- Stern shell of an underwater vehicle: joins hull and tail tip, carries fins and motor, and keeps out sea at 1.0 MPa. 40 a year.
- Datum: tail-tip seam; distances run forward, in mm.
- 0: outside 84.4. Takes a 76 spigot 30 deep, 78 over the first 12.5. Five M3 countersunk screws at 7, leaning 23°.
- 49, midway between fins: four strut feet 13 × 22, seats at radius 56.5, two M3 each, 12 apart.
- 54, every 90°: fin glands M20 × 1, heads 40 across, seated at radius 54.5, sealed by a 2 mm O-ring.
- 99: zinc disc 30 across, one M4, seat at radius 66.
- 119: motor plate 120 across, 6 thick, four M4 on a 107 circle.
- 155: outside 147. Enters a tube bored 140, 142 over the first 9.5; 32 deep. Twelve M3 at 162. A 2.5 index pin, pressed in 6 deep at 158, 45° to port of the top, meets a notch in the tube.
- Servo gear needs radius 46.5 from 39 to 119.

Nearly every interface lies round one axis, so I turn the housing from 6061 and then mill the fin, strut and zinc seats. It is anodised against the sea, but the zinc's seat and thread, the hull screws' threads and the tip screws' countersinks stay bare, so that the zinc protects all the shells.

The inside is bored to radius 47, just clear of the servo gear. That leaves 7.5 mm under each gland seat. The O-ring recess takes 1.6, so 5.9 mm of M20 thread remains.

Ahead of the servos the bore steps out to radius 60. The 13 mm shoulder seats the motor plate and holds its blind M4 threads. Beyond the seat the bore is 0.5 mm larger in radius, so the plate slides freely until its last 6 mm.

The hull spigot has two grooves for 3.5 mm O-rings, with floors 2.8 mm below the tube's bore, a 20% squeeze. Its screws sit in a larger band next to the seam, away from the seals.

All threads except the glands' are blind. The strut holes come closest to the dry side, with about 1.9 mm left.

The part in CadQuery (millimetres):

```python
"""Tail housing.

X runs forward and Z up; the tail-tip seam, the brief's datum, is at X = 109. Clock angles count from the top toward starboard.
"""

import cadquery as cq

HULL_R = 73.5
SEAL_R = 70
SLIP = 0.05  # play a side at the finished spigots
ANODISE_RISE = 0.02  # hard anodising stands this far out of the turned face
COATED_SLIP = SLIP + 2 * ANODISE_RISE  # play as turned, where spigot and bore are both anodised afterwards
SPIGOT_R, SPIGOT_L = SEAL_R - COATED_SLIP, 32
LEAD_L, LEAD_R = 3, 1  # 18 degree lead-in for O-rings
BAND_L, BAND_R = 9.5, SEAL_R + LEAD_R  # the screws pierce a 142 band ahead of the lead-in, which the O-rings pass untouched
GLANDS = {3.5: (2.8, 4.8), 2.5: (2, 3.4), 2: (1.6, 2.7), 1.5: (1.2, 2)}  # cord: depth and width of its gland (ISO 3601-2)
SPIGOT_SEALS = (16.5, 24.5)  # from the seam
TAIL_X = 264
SEAM_SCREW = 7  # from the seam to its row of screws
SEAM_CLOCKS = range(0, 360, 30)
INDEX_CLOCK, INDEX_AT, INDEX_PIN, INDEX_DEPTH = 315, 3, (2.5, 8), 6  # a pin in each spigot lets its seam shut one way only
SINK = 0.15  # countersunk heads lie this far under the skin
CLEAR = {2: 2.4, 3: 3.4, 4: 4.5, 5: 5.5}  # clearance holes
PITCH = {2: 0.4, 3: 0.5, 4: 0.7, 5: 0.8, 6: 1}
BLIND_M4 = 9.2
SEAM_TAP = 6.5
FACE_SEAL_W, FACE_SEAL_H = 2.7, 1.6  # recess for a 2 mm O-ring round a stem
ANODE_D = 30
ANODE_TAP = 7.4
TAIL_ANODE = (208, 225, 66)
QUARTERS, DIAGONALS = (0, 90, 180, 270), (45, 135, 225, 315)
TIP_SEAM = (109, 42.2)
CONE_AFT, CONE_KNEE, CONE_FORE = (135, 52.6), (163, 60.7), (212, 69.5)
TIP_BORE_R = 38
TIP_END_X = 139
TIP_BAND_L = 12.5
TIP_SCREW, TIP_SCREW_LEAN, TIP_CLOCKS = (116, 45.3), 23, range(0, 360, 72)
CONE_ROOM_R, PLATE_R, PLATE_X, PLATE_T, PLATE_BOLT_R = 47, 60, 228, 6, 53.5
PLATE_RELIEF = 0.5  # the motor plate runs free until it reaches its seat
MOTOR_X = PLATE_X + PLATE_T
STRUT_TAP = 6.8
STRUT_PAD_L, STRUT_PAD_W, STRUT_HOLES = 13, 22, 12
STRUT_FORE = (158, 56.5)  # station and seat radius of each pad
FIN_X = 163
GLAND_R = 20
GLAND_SEAT = 54.5
GLAND_THREAD_D = 20


def grooves(places, bore_r, cord):
    """Corners of the O-ring grooves in a spigot that seals in a bore, in rising order."""
    depth, width = GLANDS[cord]
    land, floor = bore_r - COATED_SLIP, bore_r - depth
    return [p for a in sorted(places) for p in ((a - width / 2, land), (a - width / 2, floor), (a + width / 2, floor), (a + width / 2, land))]


def radial(x, clock, radius=0):
    """The place at a station and clock angle, with Z outward."""
    return cq.Location((x, 0, 0), (1, 0, 0), clock) * cq.Location((0, 0, radius))


def turned(angle):
    """A turn about the Y of a place."""
    return cq.Location((0, 0, 0), (0, 1, 0), angle)


def cut_at(body, places, cutter):
    return body.cut(cq.Compound.makeCompound([cutter.val().moved(place) for place in places]))


def drill_holes(body, places, d, depth):
    return cut_at(body, places, cq.Workplane("XY").circle(d / 2).extrude(-depth))


def tap_holes(body, places, d, depth):
    """Blind tapped holes, drilled two pitches deeper."""
    body = drill_holes(body, places, d, depth)
    return drill_holes(body, places, d - PITCH[d], depth + 2 * PITCH[d])


def sunk_holes(body, places, d, depth):
    """Clearance holes, countersunk for ISO 10642 heads whose tops lie at the places."""
    cutter = (
        cq.Workplane("ZX")
        .polyline([(-depth, 0), (-depth, CLEAR[d] / 2), (CLEAR[d] / 2 - 1.12 * d, CLEAR[d] / 2), (0.5, 1.12 * d + 0.5), (0.5, 0)])
        .close()
        .revolve(360, (0, 0, 0), (1, 0, 0))
    )
    return cut_at(body, places, cutter)


def spot_faces(body, places, d, height=25):
    return cut_at(body, places, cq.Workplane("XY").circle(d / 2).extrude(height))


def stem_holes(body, places, d, depth):
    """Threaded holes with the recess for a face seal."""
    body = drill_holes(body, places, d + 2 * FACE_SEAL_W, FACE_SEAL_H)
    return drill_holes(body, places, d, depth)


TIP_SCREWS = [radial(TIP_SCREW[0], clock, TIP_SCREW[1]) * turned(-TIP_SCREW_LEAN) * cq.Location((0, 0, -SINK)) for clock in TIP_CLOCKS]
CONE_SEATS = [radial(STRUT_FORE[0], clock, STRUT_FORE[1]) * cq.Location((0, side * STRUT_HOLES / 2, 0)) for clock in DIAGONALS for side in (-1, 1)]


def tail_housing_section():
    end = TAIL_X + SPIGOT_L
    relief_r = PLATE_R + PLATE_RELIEF
    tip_x, tip_band_r = TIP_SEAM[0], TIP_BORE_R + LEAD_R
    inner = [
        # screw band, lead-in and seals of the spigot
        (TAIL_X, BAND_R - COATED_SLIP),
        (TAIL_X + BAND_L - 0.5, BAND_R - COATED_SLIP),
        (TAIL_X + BAND_L - 0.5 + LEAD_L, SPIGOT_R),
        *grooves([TAIL_X + s for s in SPIGOT_SEALS], SEAL_R, 3.5),
        (end - 1, SPIGOT_R),
        (end, SPIGOT_R - 1),
        # motor plate seat
        (end, relief_r + 1),
        (end - 1, relief_r),
        (MOTOR_X + LEAD_L, relief_r),
        (MOTOR_X, PLATE_R),
        (PLATE_X, PLATE_R),
        (PLATE_X, CONE_ROOM_R + 0.5),
        (PLATE_X - 0.5, CONE_ROOM_R),
        # cone room and tip bore
        (TIP_END_X + CONE_ROOM_R - TIP_BORE_R, CONE_ROOM_R),
        (TIP_END_X, TIP_BORE_R),
        (tip_x + TIP_BAND_L + LEAD_L, TIP_BORE_R),
        (tip_x + TIP_BAND_L, tip_band_r),
        (tip_x + 0.3, tip_band_r),
        (tip_x, tip_band_r + 0.3),
    ]
    return (
        cq.Workplane("XY")
        .moveTo(*TIP_SEAM)
        .threePointArc(CONE_AFT, CONE_KNEE)
        .threePointArc(CONE_FORE, (TAIL_X, HULL_R))
        .polyline(inner, includeCurrent=True)
        .close()
    )


housing = tail_housing_section().revolve(360, (0, 0, 0), (1, 0, 0))

glands = [radial(FIN_X, clock, GLAND_SEAT) for clock in QUARTERS]
housing = spot_faces(housing, glands, 2 * GLAND_R + 0.4)
housing = stem_holes(housing, glands, GLAND_THREAD_D, 12)

strut_seat = cq.Workplane("XY").rect(STRUT_PAD_L + 9, STRUT_PAD_W + 1).extrude(10).edges("|Z").fillet(3.5)
housing = cut_at(housing, [radial(STRUT_FORE[0] - 4, clock, STRUT_FORE[1]) for clock in DIAGONALS], strut_seat)
housing = tap_holes(housing, CONE_SEATS, 3, STRUT_TAP)

housing = sunk_holes(housing, TIP_SCREWS, 3, 10)
housing = tap_holes(housing, [radial(TAIL_X + SEAM_SCREW, clock, BAND_R) for clock in SEAM_CLOCKS], 3, SEAM_TAP)
housing = drill_holes(housing, [radial(TAIL_X + INDEX_AT, INDEX_CLOCK, BAND_R)], INDEX_PIN[0], INDEX_DEPTH)

anode_seat = [radial(*TAIL_ANODE)]
housing = spot_faces(housing, anode_seat, ANODE_D + 1)
housing = tap_holes(housing, anode_seat, 4, ANODE_TAP)

plate_bolts = [radial(PLATE_X, clock, PLATE_BOLT_R) * turned(90) for clock in DIAGONALS]
housing = tap_holes(housing, plate_bolts, 4, BLIND_M4)

result = housing
```
